A 100 g quadcopter lands on four soft feet, which also hide four of its seven body screws.

Requirements, from the ground up, in mm:
- The foot plugs into a hollow plastic post whose end is 1 above the ground and 5.65 across.
- The post's bore is 3.46 at its mouth and narrows to 3.3; a screw head fills it above 4.2.
- In its storage tray the foot stands in a pocket with a wall 3.5 from the post's axis.
- Load: 0.25 N at rest, and 1 N if the aircraft lands on one foot.
- It must not mark tables, must stay in when the aircraft is carried about, and must pull out by hand for repairs.
- 200,000 a year.

Soft, non-marking and removable by hand points to silicone, pressed in a mould that parts at the top of the sole.

The sole is 6.4 mm across and 1 mm thick. It covers the 5.65 mm post all round, and its 3.2 mm radius still clears the pocket wall at 3.5. The lower edge is rounded by 0.5 mm.

A plug holds it without glue. The stem is 3.5 mm, a light fit at the mouth. Above it a barb swells to 3.9 mm, which the bore squeezes by about 0.5 mm, so friction keeps the foot in while a firm pull still frees it. The tip tapers to 2.9 mm to find the hole and ends 4 mm above the ground, just short of the screw head, so the sole can seat against the post.

CAD program (CadQuery, mm):

```python
"""Landing foot."""

import cadquery as cq

POST_BORE = 3.4
SOLE = (6.4, 1)  # diameter and height of the sole, without the plug

foot = cq.Workplane("XY").circle(SOLE[0] / 2).extrude(SOLE[1]).faces("<Z").edges().fillet(0.5)

# the plug, with a barb that the post's bore squeezes
stem, barb = POST_BORE / 2 + 0.05, POST_BORE / 2 + 0.25
plug = (
    cq.Workplane("XZ")
    .polyline([(0, SOLE[1]), (stem, SOLE[1]), (stem, 2.2), (barb, 2.4), (barb, 2.9), (stem - 0.3, 4), (0, 4)])
    .close()
    .revolve(360, (0, 0, 0), (0, 1, 0))
)

result = foot.union(plug)
```
